Close the rear of a mower's shell with a removable cover. Datum: machine's middle and the ground; x rearward, y to the right, mm.

- Side panels, outer faces y = ±405: flanges at x = 481 with M6 at y = ±387, z = 400 and 470, and at z = 548 with M6 at x = 401. Between these the panels' outline slopes from x = 428, z = 548 to x = 481, z = 496. Ahead of x = 358 the panels, 1.5 mm thick, rise higher, and their flaps reach inward over the cover, down to z = 551.
- Frame tube, 60 mm high, rear face at x = 480: M6 rivet nuts, heads 0.6 mm proud, at y = ±250, z = 258.
- Exhaust: a 30 mm pipe passes out at y = −147, z = 365. It moves 45 mm up and down and 2.3 mm sideways.
- The lid's foot rests on top, back to x = 388. Its toggle clamp, M4 holes 16 × 30 mm apart, sits at x = 409, y = −282 and presses with 200 N.
- Beacon and aerial, M12, at x = 408, y = ∓55. A 22 mm stop button must be easy to hit from behind.

Electrics inside need air. 300 yearly.

The side panels' outline already gives the section: a top, a 45° slope and a rear face. I follow it with one sheet of 1.5 mm DC01, laser-cut and bent twice. The two folds stiffen the 810 mm width under the lid's clamp.

The stop button goes on the slope at the right, where it faces a person standing behind and is away from the exhaust. The top runs forward under the lid's edge and is notched at its corners to pass inside the side panels.

The pipe needs 30 + 90 = 120 mm of height, so its slot is 136 mm high and 44 mm wide. That leaves 8 mm at the ends and nearly 5 mm at the sides at full sway. Twelve slots of 120 × 7 mm give about 100 cm² for air. Eight 6.6 mm holes take the fixing screws, and the clamp gets four clinch nuts.

The model, in CadQuery:

```python
"""Rear cover."""

import math
import cadquery as cq

SIDES = (-1, 1)
CLEAR = {3: 3.4, 4: 4.5, 5: 5.5, 6: 6.6, 8: 9, 10: 11, 12: 13.5, 16: 17}  # clearance hole for each thread
CLINCH_HOLE = {4: 5.4, 5: 6.4, 6: 8.7}
RIVET_HEAD = 0.6
BEND_R = {1: 1, 1.5: 1.5, 2: 2.5, 3: 4, 4: 5, 5: 6, 6: 8}  # inside radius for each sheet thickness
DRIVE_Z = 326
RAIL_H = 60
RAIL_W = 40
RAIL_Z = 258
RAIL_OUT = 376
RAIL_X = (-400, 480)
RAIL_IN = RAIL_OUT - RAIL_W
PLATE_T = 6
PLATE_IN = RAIL_IN - PLATE_T
WORM_OFFSET = 63
CASE_W = 116
CASE_Y = PLATE_IN - CASE_W / 2
MOUNT_Z = 247
OUTLET = (-127, -147, 118)
EXHAUST_SLOT = (44, 136)
SKIN = 1.5
SHELL_Y = 405
TAIL_Z = 548
TAIL_X = (358, 428, RAIL_X[1] + RIVET_HEAD)
TAIL_KNEE = 496
TAIL_SCREWS, TAIL_LOW_SCREWS, TAIL_SCREW_Y = (400, 470), (-250, 250), 387
CLAMP_X, CLAMP_Y, CLAMP_HOLES = 409, -282, [(x, y) for x in (-8, 8) for y in (-15, 15)]
BEACON = (408, -55)
AERIAL = (BEACON[0], -BEACON[1])  # outside the steel shell
STOP_Y = 340
STOP_DOWN = 24

TAIL_TOP = TAIL_Z + SKIN
SLOPE_UP = (TAIL_Z - TAIL_KNEE, 0, TAIL_X[2] - TAIL_X[1])

rear, low, front = TAIL_X[2], RAIL_Z - RAIL_H / 2, TAIL_X[0] - 18
inside = SHELL_Y - 2 * SKIN  # its top runs on under the lid and under the sides' flaps

# The bent sheet, with its inner and outer bend lines
slope_angle = math.atan2(TAIL_Z - TAIL_KNEE, rear - TAIL_X[1])
inner = [(TAIL_X[1], TAIL_Z), (rear, TAIL_KNEE)]
outer = [
    (TAIL_X[1] + SKIN * math.tan(slope_angle / 2), TAIL_TOP),
    (rear + SKIN, TAIL_KNEE + SKIN * math.tan((math.pi / 2 - slope_angle) / 2)),
]


def bend_edges(corners):
    """Selects the edges across the sheet at two corners (x, z)."""
    first, second = [cq.selectors.NearestToPointSelector((x, 0, z)) for x, z in corners]
    return first + second


cover = (
    cq.Workplane("XZ")
    .polyline([(front, TAIL_Z), *inner, (rear, low), (rear + SKIN, low), *reversed(outer), (front, TAIL_TOP)])
    .close()
    .extrude(SHELL_Y, both=True)
)
cover = cover.edges(bend_edges(inner)).fillet(BEND_R[SKIN])
cover = cover.edges(bend_edges(outer)).fillet(BEND_R[SKIN] + SKIN)

# Notches beside the top's front edge, and round corners
notch_length = TAIL_X[0] + 3 - front
for side in SIDES:
    cover = cover.cut(
        cq.Workplane("XY")
        .box(2 * notch_length, 2 * (SHELL_Y - inside), 10)
        .translate((front, side * SHELL_Y, TAIL_Z))
    )
cover = cover.edges("|Z and <X").fillet(3)
cover = cover.edges("|X and <Z").fillet(20)

# Holes in the top
top_plane = cq.Plane(origin=(0, 0, TAIL_Z), xDir=(1, 0, 0), normal=(0, 0, 1))
cover = (
    cover
    .cut(
        cq.Workplane(top_plane)
        .pushPoints([((TAIL_X[0] + TAIL_X[1]) / 2 + 8, side * TAIL_SCREW_Y) for side in SIDES] and
                    [((TAIL_X[0] + TAIL_X[1]) / 2 + 8, side * TAIL_SCREW_Y) for side in SIDES])
        .circle(CLEAR[6] / 2)
        .extrude(SKIN)
    )
    .cut(
        cq.Workplane(top_plane)
        .pushPoints([(CLAMP_X + x, CLAMP_Y + y) for x, y in CLAMP_HOLES])
        .circle(CLINCH_HOLE[4] / 2)
        .extrude(SKIN)
    )
    .cut(cq.Workplane(top_plane).pushPoints([BEACON, AERIAL]).circle(12.3 / 2).extrude(SKIN))  # 12 mm panel holes
)

# 22 mm panel hole in the slope
stop_plane = cq.Plane(origin=(TAIL_X[1], STOP_Y, TAIL_Z), xDir=(0, 1, 0), normal=SLOPE_UP)
cover = cover.cut(cq.Workplane(stop_plane).center(0, -STOP_DOWN).circle(22.3 / 2).extrude(SKIN))

# Holes in the rear
rear_plane = cq.Plane(origin=(rear, 0, 0), xDir=(0, 1, 0), normal=(1, 0, 0))
rear_screws = [(side * TAIL_SCREW_Y, z) for side in SIDES for z in TAIL_SCREWS] + [(y, RAIL_Z) for y in TAIL_LOW_SCREWS]
cover = cover.cut(cq.Workplane(rear_plane).pushPoints(rear_screws).circle(CLEAR[6] / 2).extrude(SKIN))

# air for the controller and the alternator
for side in SIDES:
    cover = cover.cut(
        cq.Workplane(rear_plane)
        .center(side * CASE_Y, DRIVE_Z + WORM_OFFSET - 10)
        .rarray(1, 16, 1, 6)
        .slot2D(120, 7)
        .extrude(SKIN)
    )

# the tail pipe stands through it at every cutting height
cover = cover.cut(
    cq.Workplane(rear_plane)
    .center(OUTLET[1], MOUNT_Z + OUTLET[2])
    .rect(*EXHAUST_SLOT)
    .extrude(SKIN)
    .edges("|X")
    .fillet(14)
)

result = cover
```
